The tyre gives a small indoor robot its grip, and its diameter sets the distance the robot counts for each wheel turn. Measure from the wheel's middle plane.

- Outside diameter 65 mm; width at most 28 mm.
- Rim: two bead grooves, 48.8 mm across, from 8.2 to 10.8 mm on either side. Flanges outside them are 52 mm across and reach 13 mm. Ribs inside them are 50.8 mm across from 7.5 to 8.2 mm, and ramp down to 48.8 mm at 5.8 mm. The tyre must stretch over a flange without tools that cut, and stay put without glue.
- Inside it carries a foam ring: 59 mm outside, 49 bore, 15 wide.
- Load 8.3 N. Aim for a friction of 0.8 on hard floors, which brings 0.22 N m before the tyre slips.
- The robot turns by scrubbing its tyres sideways.
- Dry rooms, 10 to 35 °C.
- Yearly need: 4,000.

Grip and stretch both call for a soft, elastic material, and natural rubber has both. It is moulded with its tread, then stripped off the core that forms the hollow.

The beads are 47.3 mm in bore. Passing the 52 mm flange stretches them by 10 %; seated on 48.8 mm they stay 3 % stretched. Each is 3.2 mm wide in a 2.6 mm groove, so it is squeezed as well. That grip has to pass 0.22 N m without glue, which is to be tested.

The foam supports the tread, so the walls can be thin: 1.8 mm under the tread and 2.1 mm at the sides. The hollow is 59.4 mm across at the crown and 15.2 mm between the beads, which takes the ring. Only the ring's edges are pressed: by 0.2 mm outside, where the crown has fallen to 58.6 mm across, and by 0.9 mm in the bore, over the rim's ribs. Foam gives way that far.

The tyre is 26 mm wide, level with the flanges. Its tread is 1 mm deep, in 25 pitches of centre and shoulder blocks. The crown falls 1.2 mm toward rounded shoulders, which eases sideways scrubbing.

The model, in build123d:

```python
"""Tyre."""

import math
from build123d import *

GAP = 0.1  # between pieces that only pass each other
TYRE_D, TYRE_W = 65, 26
FLANGE_D = 52
FLANGE_T = 2.2
SEAT_D = 48.8
BEAD_W = 2.6
TREAD_PITCHES, TREAD_DEPTH, BLOCK_INSET, BLOCK_R = 25, 1, 0.5, 1.5
CROWN_W, CROWN_DROP, SHOULDER_R = 11.6, 1.2, 3
SEAM_W, SEAM_H = 0.8, 0.3  # the seam round the crown
SIDE_LINE_D, SIDE_LINE = 54.5, (0.5, 0.2)  # the line round each sidewall
TYRE_WALL, SIDEWALL, INSIDE_R = 1.8, 2.1, 0.6
BEAD_STRETCH, BEAD_SQUEEZE = 1.5, 0.6  # each bead is this much smaller than its seat and wider than its groove, and so takes the torque
CENTRE_BLOCK = [(-0.9, 0.5), (3.0, 0.5), (4.3, -3.0), (6.5, -0.2), (5.3, 3.6), (-0.9, 3.6)]
CENTRE_SIPE = [(0.7, 1.55), (3.8, 1.55), (4.5, -0.7), (5.4, -0.4), (4.5, 2.55), (0.7, 2.55)]
SHOULDER_BLOCK = [(14, -3.55), (8.3, -3.55), (7.5, -2.7), (6.5, 1.8), (7.7, 3.55), (14, 3.55), (14, 2.2), (8.5, 2.2), (7.9, 1.5), (8.8, -2.2), (14, -2.2)]
SHOULDER_TONGUE = [(14, -1.1), (9.7, -1.1), (9.2, 1.1), (14, 1.1)]
SHOULDER_LEAD = 6  # degrees ahead of the centre block
UP = (Align.CENTER, Align.CENTER, Align.MIN)
DOWN = (Align.CENTER, Align.CENTER, Align.MAX)


def polar(radius, angle, centre=(0, 0)):
    return (centre[0] + radius * math.cos(math.radians(angle)), centre[1] + radius * math.sin(math.radians(angle)))


def tyre_section(radius, half, foot, corner):
    """A crowned section from the radius foot outward, with round shoulders."""
    shoulder = radius - CROWN_DROP
    with BuildSketch() as section:
        Polygon((shoulder, half), (foot, half), (foot, -half), (shoulder, -half), (radius, -CROWN_W / 2), (radius, CROWN_W / 2), align=None)
        fillet(section.vertices().group_by(Axis.X)[1], corner)
    return Plane.XZ * section.sketch


def tyre_hollow():
    """The room inside the tyre, down between its beads to the axis."""
    bead, seat = TYRE_W / 2 - FLANGE_T, (SEAT_D - BEAD_STRETCH) / 2
    toe, crown = bead - BEAD_W - BEAD_SQUEEZE, TYRE_D / 2 - TREAD_DEPTH - TYRE_WALL
    half = [(crown, CROWN_W / 2), (crown - CROWN_DROP, TYRE_W / 2 - SIDEWALL), (FLANGE_D / 2 + INSIDE_R, toe), (0, toe)]
    with BuildPart() as hollow:
        with BuildSketch(Plane.XZ) as section:
            Polygon(*half, *[(r, -z) for r, z in half[::-1]], align=None)
            fillet(section.vertices().group_by(Axis.X)[-2], INSIDE_R)
        revolve(axis=Axis.Z)
        Cylinder(seat, TYRE_W)
        for side, align in ((1, UP), (-1, DOWN)):
            with Locations((0, 0, side * bead)):
                Cylinder(FLANGE_D / 2 + GAP, FLANGE_T, align=align)
    return hollow.part


def tread_pitch():
    """The six blocks of one pitch, on +x."""
    foot = FLANGE_D / 2 + 1
    with BuildPart() as blocks:
        for turn in (0, 180):
            with BuildSketch(Plane((foot, 0, 0), x_dir=(0, 0, 1), z_dir=(1, 0, 0))):
                Polygon(*CENTRE_BLOCK, rotation=turn, align=None)
                Polygon(*CENTRE_SIPE, rotation=turn, align=None, mode=Mode.SUBTRACT)
            extrude(amount=TYRE_D / 2 - foot + 1)
            way = polar(1, SHOULDER_LEAD if turn else -SHOULDER_LEAD)
            with BuildSketch(Plane(Vector(way) * foot, x_dir=(0, 0, 1), z_dir=way)):
                Polygon(*SHOULDER_BLOCK[::-1], rotation=turn, align=None)
                Polygon(*SHOULDER_TONGUE[::-1], rotation=turn, align=None)
            extrude(amount=TYRE_D / 2 - foot + 1)
        revolve(tyre_section(TYRE_D / 2, TYRE_W / 2 - BLOCK_INSET, foot + 1, BLOCK_R).rotate(Axis.Z, 180), axis=Axis.Z, mode=Mode.INTERSECT)
    return blocks.part


def make_solid_tyre():
    blocks = tread_pitch()
    with BuildPart() as tyre:
        revolve(tyre_section(TYRE_D / 2 - TREAD_DEPTH, TYRE_W / 2, 0, SHOULDER_R), axis=Axis.Z)
        Cylinder(TYRE_D / 2 - TREAD_DEPTH + SEAM_H, SEAM_W)
        with BuildSketch(Plane.XZ):
            with Locations(*[(SIDE_LINE_D / 2, side * (TYRE_W - SIDE_LINE[1]) / 2) for side in (-1, 1)]):
                Rectangle(*SIDE_LINE)
        revolve(axis=Axis.Z, mode=Mode.SUBTRACT)
        add([blocks.transformed(rotate=(0, 0, 360 * (k + 0.5) / TREAD_PITCHES)) for k in range(TREAD_PITCHES)])
    return tyre.part


solid, hollow = make_solid_tyre(), tyre_hollow()
with BuildPart() as tyre:
    add(solid)
    add(hollow, mode=Mode.SUBTRACT)

result = tyre.part
```
